Front half of the white shell over a toy robot's right shoulder. It must swing with the arm. Origin: the shoulder ball's centre; u outward, f forward, z up.

- Trunk: round face, which the shell turns against. It is a shallow cone, at u −13.6 in the middle and −14.9 at its rounded edge, radius 22.5.
- Ball: radius 12.5, with a cylindrical collar from u −11.4 to 0. Its hub runs inward to u −13.2, 9 mm across, with two flats 7.8 apart. These lie along the arm, which points 24 degrees forward of straight down when the shell stands upright.
- Upper arm: seen from the front, it needs everything outward of the points (u 7, z 12), (−1, −13) and (4, −15).
- Back half: joins at f 0. A 2.6 mm tapping screw comes from behind at u −3.5, z 19, through a socket 1 mm deep for a 5.4 mm boss. A 2.75 mm locating hole is at u −7.5, z −18.
- Coloured cap on top: a fin 1.6 thick and 10 long, centred at u −4, f 0, reaching down to z 28.

200,000 a year.

The shell has to turn with the arm, so its inner wall closes round the ball's hub and grips the two flats with 0.1 mm of play. That half opening is cut at the arm's 24 degrees, so the shell stands upright while the arm points forward. The wall ends at u −13.2, 0.7 mm from the trunk beside the hub and more farther out, and lies behind the ball's collar, which stops the shell from sliding outward.

A thin rib near u −4.5, bored to a radius of 12.65 mm, rides round the collar and steadies the shell. A window with rounded corners lets the upper arm out.

The piece is an ABS moulding with a 1.4 mm wall, 58 mm high and 24 mm deep in front of the seam; with the peg behind it, 26.9 mm. It draws straight forward.

The screw bites into a 5.4 mm boss, which enters the back half by 1 mm. A 2.6 mm peg low down sets the other end, so one screw is enough. Stepped lips 0.8 mm high keep free stretches of the seam in line. A slot on top takes the cap's fin.

CAD program (build123d, mm):

```python
"""Right shoulder front. Origin: the ball's centre. In the result, outward (u) is -X and forward (f) is -Y."""

import functools
import math
from bisect import bisect
from itertools import accumulate
from build123d import *

FRONT = Plane.XZ  # x and height; its normal points forward
SIDE = Plane.YZ  # depth and height; its normal points to the robot's left
UP_OUT = Plane((0, 0, 0), (0, 0, 1), (0, 1, 0))
WALL = 1.4
RIB = 1.1
DRAFT = 0.6
SKIN_DRAFT = 1.5
PLAY = 0.1
GRIP_L = 2.9  # length of a seat without draft
LAP_LAND, LAP_LIP, LAP_H = 0.72, (0.78, 1.36), 0.8  # the stepped seam of two shells: the skin that stays, the lip from and to under the skin, and its height
PILOT_D, CLEAR_D, BOSS_D, WELL_D, TOWER_D = 2.15, 2.8, 5.4, 5.4, 8
SPIGOT, SEAT = 1, 2.5  # the boss enters the tower so far; the screw's head sits so far behind the joint
PEG_D, PEG_HOLE_D, PEG_BOSS_D = 2.6, 2.75, 5  # pegs are cemented in
BARREL_X = 36.4
BALL_X = 50
BALL_R = 12.5
HUB_D = 9
HUB_FLATS = 7.8
SHOULDER = [(-26, -19, -0.5, -16.5, 16.5, 2.3), (-9, -20.5, 4, -21.3, 21.3, 2.4), (0, -21, 7.5, -23.3, 23.3, 2.5), (32.5, -21, 10, -24, 24, 2.5)]
SHOULDER_DOMES, SHOULDER_IN = (10, 22), BARREL_X + 0.4 - BALL_X
WINDOW = [(14, 12.6), (6.5, 12.3), (2.2, -1), (-1.2, -13.4), (4, -15), (14, -15)]
SHOULDER_SCREW, SHOULDER_PEG = (-3.5, 19), (-7.5, -18)
SHOULDER_LAPS = [(-16, -10, 14, 26), (1, 12, 14.5, 27), (-16, -11, -20, -7)]
CAP_FIN = (-4, 1.6, 10)
RIGHT_SWING = 24


def section(x, y0, y1, z0, z1, n, mid, slope, side):
    """The outline across X at x: y0 to y1 wide at height mid, z0 to z1 high. n: 2 an ellipse, 3 full. Both halves lean in from mid by slope, the draft."""
    y, half, edges = (y0 + y1) / 2, (y1 - y0) / 2, []
    for high in (z1 - mid, z0 - mid):
        lean = min(slope * abs(high), 0.6 * half)
        turns = [k * math.pi / 400 for k in range(401)]
        rise = [abs(math.sin(t)) ** (2 / n) if 0 < k < 400 else 0 for k, t in enumerate(turns)]
        fine = [Vector(x, y + (half - lean * r) * math.copysign(abs(math.cos(t)) ** (2 / n), math.cos(t)), mid + high * r) for t, r in zip(turns, rise)]
        run = [0, *accumulate((b - a).length for a, b in zip(fine, fine[1:]))]
        spots = [(bisect(run, s := run[-1] * k / 12) - 1, s) for k in range(1, 12)]
        points = [fine[0], *(fine[i] + (fine[i + 1] - fine[i]) * ((s - run[i]) / (run[i + 1] - run[i])) for i, s in spots), fine[-1]]
        ways = [Vector(0, -lean, way * high).normalized() * (run[-1] / 12) for way in (1, -1)]
        edges.append(Edge.make_spline(points, ways, parameters=list(range(13)), scale=False))
    return Wire([edges[side < 0], Edge.make_line((x, y0, mid), (x, y1, mid))] if side else edges)


def domed(row, depth):
    """Rows that close an end over that depth."""
    x, y0, y1, z0, z1, n = row
    y = (y0 + y1) / 2
    return [(x + depth * (1 - math.sqrt(1 - f * f)), y + (y0 - y) * f, y + (y1 - y) * f, z0 * f, z1 * f, n) for f in (0.1, 0.2, 0.3, 0.4, 0.5, 0.6, 0.7, 0.8, 0.87, 0.93, 0.97, 1)]


def even(rows, count=20):
    """Rows at even steps, on curves that pass through the given ones and never overshoot them."""
    steps = [math.hypot(b[0] - a[0], max(abs(v - u) for u, v in zip(a[1:5], b[1:5]))) for a, b in zip(rows, rows[1:])]
    rates = [[(v - u) / h for u, v in zip(a, b)] for a, b, h in zip(rows, rows[1:], steps)]
    slopes = [rates[0], *([2 * p * q / (p + q) if p * q > 0 else 0 for p, q in zip(a, b)] for a, b in zip(rates, rates[1:])), rates[-1]]
    out = []
    for i in range(count):
        s, k = i * sum(steps) / (count - 1), 0
        while k < len(steps) - 1 and s > steps[k]:
            s, k = s - steps[k], k + 1
        t, h = s / steps[k], steps[k]
        out.append([(1 + 2 * t) * (1 - t) ** 2 * a + t * (1 - t) ** 2 * h * p + t * t * (3 - 2 * t) * b + t * t * (t - 1) * h * q for a, b, p, q in zip(rows[k], rows[k + 1], slopes[k], slopes[k + 1])])
    return out


@functools.cache
def sculpt(rows, side, wall, ends):
    near = lambda table, k: (table[max(k - 1, 0)], table[min(k + 1, len(table) - 1)])
    rows = [(r[0], *(r[i] + wall * math.hypot(1, (b[i] - a[i]) / (b[0] - a[0])) * (1 if i % 2 else -1) for i in range(1, 5)), r[5]) for k, r in enumerate(rows) for a, b in [near(rows, k)]]
    for way, depth in zip((1, -1), ends):
        first, *rest = rows[::way]
        first = (first[0] + way * (wall if depth else -abs(wall) / 2), *first[1:])
        rows = ((domed(first, way * (depth - wall)) if depth else [first]) + rest)[::way]
    rows = even(rows)
    steep = [min(math.hypot(1, max(abs(b[1] - a[1]), abs(b[2] - a[2])) / (b[0] - a[0])), 4) for k in range(len(rows)) for a, b in [near(rows, k)]]
    return Solid.make_loft([section(*r, -side * max(wall, 0) * 0.4, math.tan(math.radians(SKIN_DRAFT)) * s, side) for r, s in zip(rows, steep)])


def body(rows, side=0, wall=0.0, ends=(0, 0), at=Plane.XY):
    """A smooth solid along X through rows (x, y0, y1, z0, z1, n). side: 1 or -1 gives the half above or below z = 0.
    wall: the room that far inside, which runs past open ends and the parting; negative, a skin that far outside. ends: depth of the dome that closes each end."""
    return at.location * sculpt(tuple(rows), side, wall, ends)


def rect(x0, x1, y0, y1):
    return [(x0, y0), (x1, y0), (x1, y1), (x0, y1)]


def prism(points, plane, start, end, radius=0.0, grow=0.0, taper=0.0):
    """An outline with rounded corners, drawn along the plane's normal from start to end; it narrows by taper, or widens if that is negative."""
    if taper < 0:
        start, end, grow, taper = end, start, grow - abs(end - start) * math.tan(math.radians(taper)), -taper
    area = sum(a[0] * b[1] - b[0] * a[1] for a, b in zip(points, [*points[1:], points[0]]))
    with BuildSketch() as outline:
        Polygon(*(points if area > 0 else points[::-1]), align=None)
        if grow:
            offset(amount=grow, kind=Kind.INTERSECTION)
        if radius:
            fillet(outline.vertices(), radius)
    face, way = plane.offset(start).location * outline.face(), plane.z_dir * (end - start)
    face = face if face.normal_at().dot(way) > 0 else -face
    return Solid.extrude_taper(face, way, taper) if taper else Solid.extrude(face, way)


def post(plane, at, start, end, d, taper=0.0):
    """A round pin, boss or hole along the plane's normal: d across at start, narrowing by taper toward end."""
    foot = Plane(plane.from_local_coords((*at, start)), plane.x_dir, plane.z_dir * math.copysign(1, end - start))
    if not taper:
        return Solid.make_cylinder(d / 2, abs(end - start), foot)
    return Solid.make_cone(d / 2, d / 2 - abs(end - start) * math.tan(math.radians(taper)), abs(end - start), foot)


def tube(plane, at, tip, root, d, bore):
    """A hollow boss, with draft from its tip to its root."""
    return post(plane, at, tip, root, d, -DRAFT) - post(plane, at, tip, root, bore, DRAFT)


def seat(plane, at, start, end, d, taper=DRAFT):
    """A peg or hole that is straight where it grips, at start, and has draft from there on."""
    step = start + math.copysign(GRIP_L, end - start)
    return post(plane, at, start, step, d) + post(plane, at, step, end, d, taper)


def turned(profile, plane=Plane.XY, at=(0, 0), start=0, arc=360):
    """A body of revolution about the plane's normal, from (radius, height) corners; a third number rounds that corner."""
    with BuildPart() as part:
        with BuildSketch(Plane.XZ) as outline:
            Polygon(*(p[:2] for p in profile), align=None)
            for r, z, radius in (p for p in profile if len(p) > 2):
                fillet(outline.vertices().sort_by_distance((r, z, 0))[0], radius)
        revolve(axis=Axis.Z, revolution_arc=arc)
    return plane.location * Location((*at, 0), start) * part.part.solid()


def beyond(plane, side, axis, at, way):
    """All that lies past a face across the plane's X or Y (axis 0 or 1), toward way; the face leans for the draft of the half on that side."""
    ends = [(at - way * z * math.tan(math.radians(SKIN_DRAFT)), z * side) for z in (-3, 60)]
    return plane.location * prism([*ends, (at + way * 60, 60 * side), (at + way * 60, -3 * side)], Plane.YZ if axis else Plane.XZ, -250, 250)


def screw_posts(plane, side, places, joint, far):
    """The bosses of a front half (side 1), or the towers of a back half, which meet at joint."""
    if side > 0:
        return [tube(plane, at, joint - SPIGOT, far, BOSS_D, PILOT_D) for at in places]
    return [post(plane, at, joint, joint - far, TOWER_D, -DRAFT) for at in places]


def screw_wells(plane, places, joint):
    """Through a tower: the socket for the boss, the screw's hole and the well for its head."""
    return [turned([(0, joint + 0.1), (BOSS_D / 2 + PLAY, joint + 0.1), (BOSS_D / 2 + PLAY, joint - SPIGOT), (CLEAR_D / 2, joint - SPIGOT), (CLEAR_D / 2, joint - SEAT),
                    (WELL_D / 2, joint - SEAT), (WELL_D / 2 + 0.45, joint - 42), (0, joint - 42)], plane, at) for at in places]


def seam(form, plane, zones, depths, height, grow=0.0):
    """The band between two depths under the skin, within the zones, from the parting so far into the back half."""
    def deeper(depth, height, grow):
        outline = Compound(form(-1, depth).intersect(plane.location * Face.make_rect(900, 900)).faces())
        within = [plane.location * Face(Wire.make_polygon(rect(x0 - grow, x1 + grow, y0 - grow, y1 + grow))) for x0, x1, y0, y1 in zones]
        return [Solid.extrude(face, plane.z_dir * -height) for zone in within for face in outline.intersect(zone).faces()]
    return (Part() + deeper(depths[0], height, grow) - deeper(depths[1], height + 1, grow + 1)).solids()


def rebate(form, plane, zones, more=0.0):
    """In a back half, for the lip of the front half."""
    return seam(form, plane, zones, (LAP_LAND - more, WALL + 0.5), LAP_H + PLAY + more, 2 * PLAY + more)


def half_shell(form, plane, side, screws=(), joint=0, ribs=(), laps=()):
    """One half of a hollow body, with its screw posts, ribs and stepped seam. form(side, wall) gives the outside, or the room."""
    with BuildPart() as room:
        add(form(side, WALL))
        for feature in [*screw_posts(plane, side, screws, joint, 42), *ribs]:
            add(feature, mode=Mode.SUBTRACT)
    with BuildPart() as shell:
        add(form(side))
        add(room.part, mode=Mode.SUBTRACT)
        if laps and side > 0:
            add(seam(form, plane, laps, LAP_LIP, LAP_H))
        elif laps:
            add(rebate(form, plane, laps), mode=Mode.SUBTRACT)
        if screws and (joint < SPIGOT if side > 0 else joint > 0):
            add(screw_posts(plane, side, screws, joint, 1 + joint))
        if screws and side < 0:
            add(screw_wells(plane, screws, joint), mode=Mode.SUBTRACT)
    return shell.part


def shoulder(side, wall=0.0):
    return body(SHOULDER, -side, wall, SHOULDER_DOMES, UP_OUT)


def shoulder_form(side, wall=0.0):
    return shoulder(side, wall) - beyond(FRONT, side, 0, SHOULDER_IN + wall, -1)


def ball_hub(grow=0.0):
    """The ball's hub, whose two flats turn the shoulder shell with it."""
    tip = SHOULDER_IN - grow * 10
    return post(SIDE, (0, 0), tip, 0, HUB_D + 2 * grow, -DRAFT) & prism(rect(-9, 9, -HUB_FLATS / 2, HUB_FLATS / 2), SIDE, tip, 0, 0, grow, -DRAFT)


def shoulder_half(side, swing):
    """A half of the left shoulder, for an arm that points forward by swing."""
    collar = prism(rect(-5, -5 + RIB, -13.6, SHOULDER_SCREW[1] - 2), FRONT, 0, 30 * side, taper=-DRAFT)
    socket = post(FRONT, SHOULDER_PEG, 0, 25 * side, PEG_BOSS_D if side < 0 else 4, -DRAFT)
    with BuildPart() as half:
        add(half_shell(shoulder_form, FRONT, side, [SHOULDER_SCREW], 0, [collar, socket], SHOULDER_LAPS))
        if side > 0:
            add(post(FRONT, SHOULDER_PEG, 0, -GRIP_L, PEG_D))
        else:
            add(seat(FRONT, SHOULDER_PEG, 0, -13, PEG_HOLE_D), mode=Mode.SUBTRACT)
        add(prism(WINDOW, FRONT, -side, 30 * side, 1.5, taper=-1), mode=Mode.SUBTRACT)
        add(post(SIDE, (0, 0), -8, 0, 2 * (BALL_R + 0.15)), mode=Mode.SUBTRACT)
        add(Rot(90 - swing, 0, 0) * ball_hub(PLAY), mode=Mode.SUBTRACT)
        x, thick, long = CAP_FIN
        add(prism(rect(x - thick / 2, x + thick / 2, -long / 2, long / 2), Plane.XY, 25, 40, grow=PLAY), mode=Mode.SUBTRACT)
    return half.part


result = mirror(shoulder_half(1, RIGHT_SWING), Plane.YZ)
```
